Three roller-lever switches tell our lift to slow down near the top and to stop at both ends. We need the part on the carriage that works them, at up to 75 mm/s and from both directions.

It sits on the back of an 8 mm plate with two countersunk M5 holes, one 15 mm above the other. Measure from the plate's rear face and the lower hole. The lever's roller is 14 mm across and 9 mm wide. Its centre is 33.7 mm from the plate when free, switches at 44.2 mm, and must not go beyond 48 mm. The switch must stay operated while the roller is anywhere from 14 mm below the lower hole to 50 mm above it. The carriage makes 15 short strokes a minute for long periods, in damp air. Sixty a year.

The roller needs lifting gently, holding, and letting down again, so the part is a long block with a flat top and a ramp at each end.

The flat is 40 mm from the plate. With the roller's 7 mm radius it holds the centre at 47 mm, past the switching point and 1 mm short of the limit. The ramps fall 18 mm over 34 mm, about 28 degrees. Their ends are 22 mm high, 4.7 mm below the free roller, so it always lands on a slope.

The switch changes over about 7 mm down each ramp. A 60 mm flat therefore keeps it operated for 74 mm, where 64 are needed. Total length is 128 mm, and 12 mm of thickness carries the 9 mm roller.

Acetal slides and rolls quietly without grease and ignores the damp. It is milled from sheet, with two M5 threads 14 mm deep in its base.

The model, in CadQuery:

```python
"""Cam."""

import math
import cadquery as cq

PITCH = {3: 0.5, 4: 0.7, 5: 0.8, 6: 1, 8: 1.25, 10: 1.5, 12: 1.75}
TAP_DRILL = {3: 2.5, 4: 3.3, 5: 4.2, 6: 5, 8: 6.8, 10: 8.5, 12: 10.2}
CAM = (128, 40, 12)
CAM_RAMP = (34, 18)
CAM_SCREW_ZS = (47, 62)
PLATE_SCREW_DEPTH = 14


def tapped(d, depth):
    """Blind threads, drilled three pitches deeper."""
    r = TAP_DRILL[d] / 2
    drilled = depth + 3 * PITCH[d]
    tip = r / math.tan(math.radians(59))
    return (
        cq.Workplane("XY")
        .polyline([(0, 0), (d / 2, 0), (d / 2, depth), (r, depth), (r, drilled), (0, drilled + tip)])
        .close()
        .revolve(360, (0, 0, 0), (0, 1, 0))
    )


def make_cam():
    """Origin on the plate's rear face at the cam's lower end, 47 below the lower hole; x runs up the plate and y stands out from it."""
    (length, height, t), (run, fall) = CAM, CAM_RAMP
    cam = (
        cq.Workplane("XY")
        .polyline([(0, 0), (length, 0), (length, height - fall), (length - run, height), (run, height), (0, height - fall)])
        .close()
        .extrude(t / 2, both=True)
    )
    for x in CAM_SCREW_ZS:
        cam = cam.cut(tapped(5, PLATE_SCREW_DEPTH).translate((x, 0, 0)))
    return cam


result = make_cam()
```
